A crane-hung glass lifter needs its upright backbone, one per machine and 60 a year. All places count from the tilt hinge at its lower end, where a welded-in bearing hub of Ø40 crosses it between two plates 68 mm apart. The suspension pin sits 779 mm higher, on a cap welded on at 730 mm. An actuator's upper pin, on welded lugs, is 655 mm up and 78 mm forward; its 39 mm wide eye swings between the lugs. A cabinet hangs on brackets on the rear face, 40 mm behind the hinge. On both sides, a hose clamp needs two M4 threads 215 mm up, 10 and 26 mm behind the hinge. The crane pulls with 9.7 kN at up to 15° to the backbone, and the actuator pushes with about 14 kN. It works outdoors.

The worst bending is just below the actuator's lugs. There the actuator's push, 83 mm off the tube's middle, gives 14 × 0.083 = 1.16 kN m. The crane's slanting pull has 9.7 × sin 15° = 2.5 kN across the tube, 0.17 m higher up, and bends it the other way by 0.42 kN m, which leaves 0.74. A 70 × 40 × 5 mm tube in S355 has a section of 15.7 cm³, so the stress is about 47 MPa, and the pull along the tube adds some 25.

The long side lies in the plane of bending. The 40 mm width lets lugs welded flat on both sides take the 39 mm eye between them, and leaves 14 mm on each side between the hinge plates.

The tube is sawn square to 760 mm, from 30 mm below the hinge to the cap. One Ø40.2 hole goes through both side walls, drilled in a jig, so that the hub sits square before welding. It lies 5 mm forward of the tube's middle and leaves about 10 mm of wall in front. The M4 threads are cut straight into the 5 mm walls, which gives seven turns and saves inserts.

The model, in CadQuery:

```python
"""Mast."""

import cadquery as cq

HINGE = (60, 237)  # height over the lifter's rotation axis, and depth from the glass
MAST_W, MAST_D, MAST_WALL, MAST_R, MAST_FOOT, MAST_TOP, MAST_BACK = 40, 70, 5, 8, 30, 790, 197
HINGE_HUB_D = 40
MAST_MIDDLE = MAST_BACK + MAST_D / 2
HOSE_GUIDE_HEIGHT = 275
HOSE_GUIDE_SCREWS = (211, 227)


def box_tube(w, h, wall, r, start, end):
    """A square or rectangular tube along x, w along y."""
    section = cq.Workplane("YZ", origin=(start, 0, 0))
    outside = section.rect(w, h).extrude(end - start).edges("|X").fillet(r)
    inside = section.rect(w - 2 * wall, h - 2 * wall).extrude(end - start).edges("|X").fillet(r - wall)
    return outside.cut(inside)


MAST_HOLE = HINGE_HUB_D + 0.2
MAST_TAPS = [(HOSE_GUIDE_HEIGHT - HINGE[0], depth - MAST_MIDDLE) for depth in HOSE_GUIDE_SCREWS]


def make_mast():
    """x runs up from the hinge, y forward from the tube's middle, which lies 5 mm behind the hinge, and z along the hinge."""
    side = cq.Workplane("XY", origin=(0, 0, MAST_W / 2))
    return (
        box_tube(MAST_D, MAST_W, MAST_WALL, MAST_R, -MAST_FOOT, MAST_TOP - HINGE[0])
        .copyWorkplane(side)
        .pushPoints([(0, HINGE[1] - MAST_MIDDLE)])
        .hole(MAST_HOLE)
        .copyWorkplane(side)
        .pushPoints(MAST_TAPS)  # M4
        .hole(4)
    )


result = make_mast()
```
